Design the compound gear that drives a small servo's output wheel. It turns freely on a fixed, hardened 1.2 mm pin, greased. Take z = 0 at its underside.

- It rests on another gear's end face, about 2.1 dia., at z -0.1, which turns at a different speed.
- A fixed boss, 3.4 dia. with a 2.2 mouth, faces it from above at z 7.25.
- Input: a 10-tooth pinion, module 0.4, shift 0.4, at 7.5 mm centres, teeth from z 4.5 to 7.55. Reduction 2.7.
- Output: a 25-tooth wheel, module 0.5, at 8.9 mm centres on the opposite side, teeth from z -0.7 to 4.5. Reduction 2.5.
- Above that wheel rises its 6.0 dia. journal, which must stay clear.

Stall torque on this gear is 91 mN m, in short bursts; working load is under a third of that. Both mating gears are acetal. Quantity: 100,000 a year.

The reductions fix 27 teeth for the wheel and 10 for the pinion. At stall the pinion passes on about 36 N, the highest tooth load in the train, so the gear is moulded in 30% glass-filled nylon, which also avoids acetal running on acetal.

The pinion runs from the underside to z 4.85 and the wheel from there to 7.55, so the wheel passes 0.35 mm above the output wheel. Its tip circle is 11.5 mm and clears the output's journal by about 0.16 mm.

The wheel is recessed from above to a 1.3 mm web with a 1 mm rim under the teeth, so that no section is needlessly thick. The hub stops at z 7.15, below the wheel's face, and the fixed boss reaches into the recess, 0.1 mm above the hub. With the 0.1 mm under the gear, that makes 0.2 mm of end play. The bore is 1.24 mm, 0.04 mm over the pin. Tooth tips are chamfered on the lower edges, where they slide into mesh at assembly.

The part in CadQuery (millimetres):

```python
"""Third gear."""

import math
import cadquery as cq

NEST_FLOOR = 17.8


class Stage:
    def __init__(self, module, pinion, wheel, centres, shift, backlash, face, toward):
        self.module, self.pinion, self.wheel, self.centres = module, pinion, wheel, centres
        self.shift, self.backlash, self.face, self.toward = shift, backlash, face, toward  # shift is the pinion's; toward is the way from pinion to wheel


STAGE_1 = Stage(0.25, 9, 47, 7.1, 0.4, 0.2, 0.9, 0)  # motor to first gear
STAGE_2 = Stage(0.3, 9, 40, 7.5, 0.4, 0.15, 1.5, 180)  # first to second gear
STAGE_3 = Stage(0.4, 10, 27, STAGE_2.centres, 0.4, 0.1, 2.7, 0)  # second to third gear
STAGE_4 = Stage(0.5, 10, 25, 8.9, 0.35, 0.1, 4.5, 0)  # third gear to output
PINION, WHEEL = True, False
PRESSURE_ANGLE = 20
DEDENDUM, ROOT_GAP, PINION_THINNING = 1.25, 0.25, 0.04  # in modules, like the backlash, whose rest comes off the wheel
LEVEL_GAP, END_PLAY = 0.35, 0.1  # between wheels that pass over each other; at each thrust face
THRUST_D, THRUST_HIGH = 3, 0.15  # the small faces on which the gears bear
PIN_D, PIN_PLAY = 1.2, 0.04  # the play is in the gears, on the diameter
LEAD_IN = 0.3
WEB, RIM = 1.3, 1  # of the cored wheels


def involute(angle):
    return math.tan(angle) - angle


def wheel_shift(stage):
    """The profile shift with which the wheel meets its pinion at the stage's centres."""
    angle, count = math.radians(PRESSURE_ANGLE), stage.pinion + stage.wheel
    working = math.acos(stage.module * count / 2 * math.cos(angle) / stage.centres)
    return (involute(working) - involute(angle)) * count / (2 * math.tan(angle)) - stage.shift


def pinion_root(stage):
    return stage.module * (stage.pinion / 2 + stage.shift - DEDENDUM)


def wheel_root(stage):
    return stage.module * (stage.wheel / 2 + wheel_shift(stage) - DEDENDUM)


def pinion_tip(stage):
    return stage.centres - wheel_root(stage) - ROOT_GAP * stage.module


def wheel_tip(stage):
    return stage.centres - pinion_root(stage) - ROOT_GAP * stage.module


FIRST_Z = NEST_FLOOR + THRUST_HIGH + END_PLAY  # the undersides of the three gears
SECOND_Z = FIRST_Z + STAGE_1.face + LEVEL_GAP
THIRD_Z = SECOND_Z + STAGE_2.face + LEVEL_GAP
WHEEL_4_TOP = THIRD_Z + STAGE_4.face
WHEEL_3_Z = WHEEL_4_TOP + LEVEL_GAP
THIRD_TOP = WHEEL_3_Z + STAGE_3.face
THIRD_HUB_TOP = THIRD_TOP - 0.4  # sunk, which leaves the fixed boss above it a deeper socket for the pin


def polar(radius, angle):
    return radius * math.cos(math.radians(angle)), radius * math.sin(math.radians(angle))


def turned(points):
    """The (radius, z) points turned about the upright axis."""
    return cq.Workplane("XZ").polyline(points).close().revolve(360, (0, 0, 0), (0, 1, 0))


def bore(d, mouth, end, lead=LEAD_IN):
    """An upright hole from its mouth up to its end, with a lead-in."""
    return turned([(0, mouth), (d / 2 + 0.6 * lead, mouth), (d / 2, mouth + lead), (d / 2, end), (0, end)])


def teeth(z, stage, pinion):
    """The involute outline of a stage's pinion or wheel, with full-round roots. The pinion turns a tooth to the wheel, and that a gap to it."""
    count, shift = (stage.pinion, stage.shift) if pinion else (stage.wheel, wheel_shift(stage))
    root, tip = (pinion_root(stage), pinion_tip(stage)) if pinion else (wheel_root(stage), wheel_tip(stage))
    angle, step = math.radians(PRESSURE_ANGLE), 360 / count
    base = stage.module * count / 2 * math.cos(angle)
    thinning = PINION_THINNING if pinion else stage.backlash - PINION_THINNING
    half = (math.pi / 2 + 2 * shift * math.tan(angle) - thinning) / count + involute(angle)
    foot, top = (math.sqrt((r / base) ** 2 - 1) for r in (max(base, root + 0.4 * stage.module), tip))
    rolls = [foot + (top - foot) * share for share in (0, 0.3, 0.5, 0.78, 1)]
    flank = [(base * math.hypot(1, roll), math.degrees(half - involute(math.atan(roll)))) for roll in rolls]
    first = stage.toward + (0 if pinion else 180 + step / 2)
    outline = cq.Workplane("XY", origin=(0, 0, z)).moveTo(*polar(flank[0][0], first - flank[0][1]))
    for k in range(count):
        middle = first + step * k
        points = [
            *[polar(r, middle - a) for r, a in flank], polar(tip, middle), *[polar(r, middle + a) for r, a in flank[::-1]],
            polar(root, middle + step / 2), polar(flank[0][0], middle + step - flank[0][1]),
        ]
        for n in range(1, len(points), 2):
            outline = outline.threePointArc(points[n], points[n + 1])
    return outline.close()


def toothed(stage, pinion, start, end):
    """Teeth from height start up to end. At start, where they slide into mesh, their tips are chamfered."""
    tip = pinion_tip(stage) if pinion else wheel_tip(stage)
    land = 0.6 * stage.module
    chamfer = turned([(tip - land, start), (tip + land, start), (tip + land, start + 2 * land)])
    return teeth(start, stage, pinion).extrude(end - start).cut(chamfer)


def make_third_gear():
    wheel, hub_top, face = (z - THIRD_Z for z in (WHEEL_3_Z, THIRD_HUB_TOP, THIRD_TOP))
    web, hub, rim = wheel + WEB, THRUST_D / 2, wheel_root(STAGE_3) - RIM
    return (
        toothed(STAGE_4, PINION, 0, wheel)
        .union(toothed(STAGE_3, WHEEL, wheel, face))
        .cut(turned([(0, face), (0, hub_top), (hub, hub_top), (hub + 0.1, web), (rim - 0.1, web), (rim, face)]))
        .edges("%CIRCLE")
        .filter(lambda e: e.IsClosed() and abs(e.Center().z - web) < 0.01)
        .fillet(0.4)
        .cut(bore(PIN_D + PIN_PLAY, 0, face))
    )


result = make_third_gear()
```
